Each side of a workshop press stands on a bolted-on foot. This part closes the bottom of the two posts on one side and joins them to that foot.

- Datum: the centre between the two posts, at their lower ends.
- The posts are 80 mm wide and 8 mm thick. Their outer faces are 66 mm in front of and behind the datum. They are welded on.
- The foot lies underneath, 75 mm wide, with its middle 2.5 mm further out from the press than the datum.
- Two M12 bolts hold the foot, on its middle line, 32 mm in front of and behind the datum.
- Worst load: 226 Nm tipping the posts forward, when someone leans on the pump handle.
- Needed: 3,000 a year.

The tipping moment makes the part pivot on its front edge and pull on the rear bolt, 98 mm away: 226 Nm / 98 mm = 2.3 kN. That bolt is 26 mm from the rear post, so the plate bends with 60 Nm. At 80 mm wide and 5 mm thick it sees about 180 MPa, below the 235 MPa yield of mild steel. At 4 mm it would see about 280 MPa and bend.

The outline, 132 x 80 mm, follows the outside of the posts. The two 13.5 mm holes sit 2.5 mm off the middle line to meet the foot, and give the bolts 1.5 mm of play for weld distortion. Laser cutting makes outline and holes in one go.

The part in FreeCAD (millimetres):

```python
"""Sole. The origin is on the underside, 5 mm below the datum; x runs from post to post, y toward the middle of the press."""

import FreeCAD as App
import Part
from FreeCAD import Vector

M12_CLEAR = 13.5
CLEAR_W, FRAME_D = 540, 132
POST_W = 80
POST_X = (CLEAR_W + POST_W) / 2
FRAME_W = CLEAR_W + 2 * POST_W
STRIP_T = 5
FOOT_W = 75
FOOT_X = (FRAME_W - FOOT_W) / 2
FOOT_BOLT_SPAN = 64  # between the two bolts that hold the foot
length = FRAME_D
width = POST_W
thickness = STRIP_T
hole = M12_CLEAR
span = FOOT_BOLT_SPAN
y = POST_X - FOOT_X

p = Part.makeBox(length, width, thickness, Vector(-length / 2, -width / 2, 0))
for x in (-span / 2, span / 2):
    p = p.cut(Part.makeCylinder(hole / 2, thickness + 2, Vector(x, y, -1)))

result = p
Part.show(result)
```
